Before anyone carries or switches on this combat robot, its spinning shell must be locked. This removable part does it. Heights are from the bottom of its socket, where a magnet sits.
- The socket is fixed to the chassis: bore 3.4 mm, mouth at 29 mm with a 1 mm countersink.
- The shell's two plates lie from 37 to 40 mm and have 3.8 mm holes in line with the socket.
- At each end of the shell a sloping plate, 158 mm wide, rises to 90 mm. Its upper edge is 80 mm from the axis.
- It also holds the shell while its centre nut is tightened to 5 N m. The socket is 45 mm from the axis, so that is 111 N sideways.
- It is pulled straight up with one finger, in a hurry, and must be seen from across the arena.
- Two are needed a year.

The sideways force sets the material. It acts in the plates, about 10.5 mm above the point where the socket begins to grip. On a 3 mm pin, 111 N x 10.5 mm gives 440 MPa. Mild steel would stay bent, while spring steel wire stands it easily. It also sticks to the magnet.

A diameter of 3 mm passes the 3.8 mm holes freely and has 0.2 mm of play on each side in the socket. The straight leg is 90 mm, so it stands on the magnet and comes out 50 mm above the plates. There the wire turns over in a half circle of 14 mm radius and ends in a 5 mm tail. The hook is 25 mm wide inside, and its end stays 45 mm clear of the plates. A man's forefinger is about 19 to 23 mm wide at its middle joint, so a bend of 9 mm radius, only 15 mm wide inside, would not let it in. One bend makes the whole part. The ends are chamfered so that the tip finds its holes, and the pin is painted red.

The sloping plates set the leg's length. A leg of 48 mm would bring the hook clear of the flat plates, but its top would be at 63.5 mm, 26 mm lower than the sloping plates, and from its own end of the shell they would hide it from anyone who looks down at less than about 45 degrees. The 90 mm leg lifts its top to 105.5 mm, 15 mm above the sloping plates. The hook still passes their edges with 5 mm to spare.

The model, in CadQuery:

```python
"""Lock pin."""

import cadquery as cq

LEAD_IN = 0.5
LOCK_PIN_D = 3
LOCK_PIN_LEG = 90  # lifts the hook above the shell's sloping plates
LOCK_HOOK = (14, 5)  # for a finger: radius, tail

radius, tail = LOCK_HOOK
wire = (
    cq.Workplane("XZ")
    .moveTo(0, 0)
    .lineTo(0, LOCK_PIN_LEG)
    .threePointArc((radius, LOCK_PIN_LEG + radius), (2 * radius, LOCK_PIN_LEG))
    .lineTo(2 * radius, LOCK_PIN_LEG - tail)
)
pin = (
    cq.Workplane("XY")
    .circle(LOCK_PIN_D / 2)
    .sweep(wire)
    .faces("%PLANE")
    .edges()
    .chamfer(LEAD_IN)
)

result = pin
```
